One shaft carries everything that turns in this servo motor. y = 0 is the mounting face; the output end points to minus y.

- Output: 19 k6, 40 long, for a belt pulley; key 6 x 6 x 30; M6 thread in the end.
- Front bearing: 25 x 52 x 15, y = 12 to 27, fixed both ways. A lip seal may run in front of it.
- Rotor core: 84 mm stack from y = 33, bore 22, shrunk on, with an inward tab 3.9 wide and 1.7 high.
- Rear bearing: 17 x 40 x 12, from y = 121.
- Resolver rotor: bore 12, y = 140 to 156, 4 mm key, then a 5 mm M10 x 1 nut. The cover's inside is at y = 162.5.

The resolver must keep its angle to the rotor core. Loads: 33 Nm peak, 410 N radial at y = -20, 225 N axial. 1,200 a year.

Bearings and rotor need ground seats on one axis, so the shaft is turned from quenched and tempered 42CrMo4, keywayed, and ground between centres. Undercuts 2 mm wide and 0.3 mm deep let the wheel run out at the ground shoulders.

The diameters fall from a 32 mm collar toward both ends, so every part slides on from its own side. The collar, y = 27 to 33, stops the front bearing on one face and the core on the other. A retaining ring groove at y = 10.7 fixes the bearing from the front.

The core's seat is 22.04 mm for a 0.04 mm shrink. A keyway 4 mm wide and 2 mm deep takes the tab. All three keyways lie on one side, which fixes the resolver's angle to the core.

Under torque the keyed output end is weakest. As a 15.5 mm bar it sees 16 x 33,000 / (π x 15.5³) = 45 MPa, far below the steel's yield. The tail ends at y = 161.5, 1 mm short of the cover.

The model, in build123d:

```python
"""Shaft. Its origin is at the shoulder of the output end, in the mounting face."""

import math
from build123d import *

EDGE, LEAD_IN = 0.3, 0.5
FRONT_BEARING, FRONT_BEARING_Y = (25, 52, 15), 12  # 6205-2RS C3; its contact seals close the shaft's exit
REAR_BEARING, REAR_BEARING_Y = (17, 40, 12), 121  # 6203-2Z C3
FRONT_BEARING_END = FRONT_BEARING_Y + FRONT_BEARING[2]
REAR_BEARING_END = REAR_BEARING_Y + REAR_BEARING[2]
BEARING_GRIP = 0.005
SHAFT_RING_GROOVE_D = 23.9
SHAFT_RING_GROOVE_W = 1.3
WAVE_ROOM = 2
STACK_Y = 33
HUB_BORE = 22
HUB_SHRINK = 0.04
HUB_KEYWAY_W = 4
HUB_KEYWAY_DEPTH = 2
SHAFT_D, SHAFT_L = 19, 40
OUTPUT_GRIP = 0.008
KEY_W, KEY_L, KEY_FROM_TIP, KEYWAY_DEPTH = 6, 30, 3, 3.5
KEY_GRIP = 0.03  # P9
KEYWAY_W = KEY_W - KEY_GRIP
KEY_Y = -SHAFT_L + KEY_FROM_TIP + KEY_L / 2
END_THREAD, END_THREAD_L, END_DRILL_L, END_CENTRE_D = 6, 16, 21, 8
COLLAR_D = 32
UNDERCUT_W, UNDERCUT = 2, 0.3
NECK_D, TAIL_D, TAIL_PLAY = 15, 12, 0.02
TAIL_THREAD = 10
TAIL_RELIEF_D = 8.4
SHAFT_END = 161.5
TAIL_KEY_W = 4
TAIL_KEY_L = 10
TAIL_KEY_Y = 148.5
TAIL_KEYWAY_DEPTH = 2.5
TAIL_CENTRE_D = 4
SHIELD_FLOOR = REAR_BEARING_END + WAVE_ROOM
RESOLVER_Y = SHIELD_FLOOR + 4
RESOLVER_ROTOR_Y = RESOLVER_Y + 1
RESOLVER_ROTOR_L = 16
NUT_Y = RESOLVER_ROTOR_Y + RESOLVER_ROTOR_L


def half_section(corners):
    """Half of a turned section from corners (diameter, y); a third value chamfers that corner."""
    with BuildSketch() as section:
        Polygon(*[(d / 2, y) for d, y, *_ in corners], align=None)
        for d, y, *size in corners:
            if size:
                chamfer(vertices().sort_by_distance((d / 2, y, 0))[0], size[0])
    return section.sketch


def groove(inner_d, outer_d, y, width):
    """The section of a groove between two diameters, from y to the rear."""
    return half_section([(inner_d, y), (outer_d, y), (outer_d, y + width), (inner_d, y + width)])


FRONT_JOURNAL_D, REAR_JOURNAL_D = FRONT_BEARING[0] + BEARING_GRIP, REAR_BEARING[0] + BEARING_GRIP
OUTPUT_D, HUB_SEAT_D, TAIL_SEAT_D = SHAFT_D + OUTPUT_GRIP, HUB_BORE + HUB_SHRINK, TAIL_D - TAIL_PLAY
NECK_Y, THREAD_Y = REAR_BEARING_END + 1, NUT_Y - 1
SHAFT_STEPS = [
    (OUTPUT_D, -SHAFT_L, 1), (OUTPUT_D, 0), (FRONT_JOURNAL_D, 0, LEAD_IN), (FRONT_JOURNAL_D, FRONT_BEARING_END),
    (COLLAR_D, FRONT_BEARING_END, EDGE), (COLLAR_D, STACK_Y, EDGE), (HUB_SEAT_D, STACK_Y), (HUB_SEAT_D, REAR_BEARING_Y, LEAD_IN),
    (REAR_JOURNAL_D, REAR_BEARING_Y), (REAR_JOURNAL_D, NECK_Y, LEAD_IN), (NECK_D, NECK_Y), (NECK_D, RESOLVER_ROTOR_Y, EDGE),
    (TAIL_SEAT_D, RESOLVER_ROTOR_Y), (TAIL_SEAT_D, THREAD_Y, EDGE), (TAIL_THREAD, THREAD_Y), (TAIL_THREAD, SHAFT_END, LEAD_IN)]
FRONT_GROOVES = [
    (SHAFT_D - 2 * UNDERCUT, OUTPUT_D, -UNDERCUT_W, UNDERCUT_W),
    (SHAFT_RING_GROOVE_D, FRONT_JOURNAL_D, FRONT_BEARING_Y - SHAFT_RING_GROOVE_W, SHAFT_RING_GROOVE_W),
    (FRONT_BEARING[0] - 2 * UNDERCUT, FRONT_JOURNAL_D, FRONT_BEARING_END - UNDERCUT_W, UNDERCUT_W)]
REAR_GROOVES = [
    (HUB_BORE - 2 * UNDERCUT, HUB_SEAT_D, STACK_Y, UNDERCUT_W),
    (REAR_BEARING[0] - 2 * UNDERCUT, REAR_JOURNAL_D, REAR_BEARING_Y, UNDERCUT_W),
    (TAIL_D - 2 * UNDERCUT, TAIL_SEAT_D, RESOLVER_ROTOR_Y, UNDERCUT_W),
    (TAIL_RELIEF_D, TAIL_THREAD, THREAD_Y, UNDERCUT_W)]
CENTRE_SLOPE = math.tan(math.radians(30))

with BuildPart() as shaft:
    revolve(half_section([(0, -SHAFT_L), *SHAFT_STEPS, (0, SHAFT_END)]), Axis.Y)
    for bottom, seat, y, width in FRONT_GROOVES + REAR_GROOVES:
        revolve(groove(bottom, seat + 1, y, width), Axis.Y, mode=Mode.SUBTRACT)
    with Locations(Location((0, -SHAFT_L, 0), (90, 0, 0))):
        CounterSinkHole(END_THREAD / 2, END_CENTRE_D / 2, END_THREAD_L, 60)
        Hole((END_THREAD - 1) / 2, END_DRILL_L)
    revolve(half_section([(0, SHAFT_END - TAIL_CENTRE_D / 2 / CENTRE_SLOPE), (TAIL_CENTRE_D, SHAFT_END), (0, SHAFT_END)]), Axis.Y, mode=Mode.SUBTRACT)
    with BuildSketch(Plane.XY.offset(SHAFT_D / 2 - KEYWAY_DEPTH)):
        with Locations((0, KEY_Y)):
            SlotOverall(KEY_L, KEYWAY_W, rotation=90)
    extrude(amount=KEY_W, mode=Mode.SUBTRACT)
    with BuildSketch(Plane.XY.offset(TAIL_D / 2 - TAIL_KEYWAY_DEPTH)):
        with Locations((0, TAIL_KEY_Y)):
            SlotOverall(TAIL_KEY_L, TAIL_KEY_W - KEY_GRIP, rotation=90)
    extrude(amount=TAIL_KEY_W, mode=Mode.SUBTRACT)
    with BuildSketch(Plane.XY.offset(HUB_BORE / 2 - HUB_KEYWAY_DEPTH)):  # clocks and drives the laminations
        with Locations((0, (STACK_Y + REAR_BEARING_Y) / 2)):
            SlotCenterToCenter(REAR_BEARING_Y - STACK_Y, HUB_KEYWAY_W, rotation=90)
    extrude(amount=COLLAR_D / 2, mode=Mode.SUBTRACT)

result = shaft.part
```
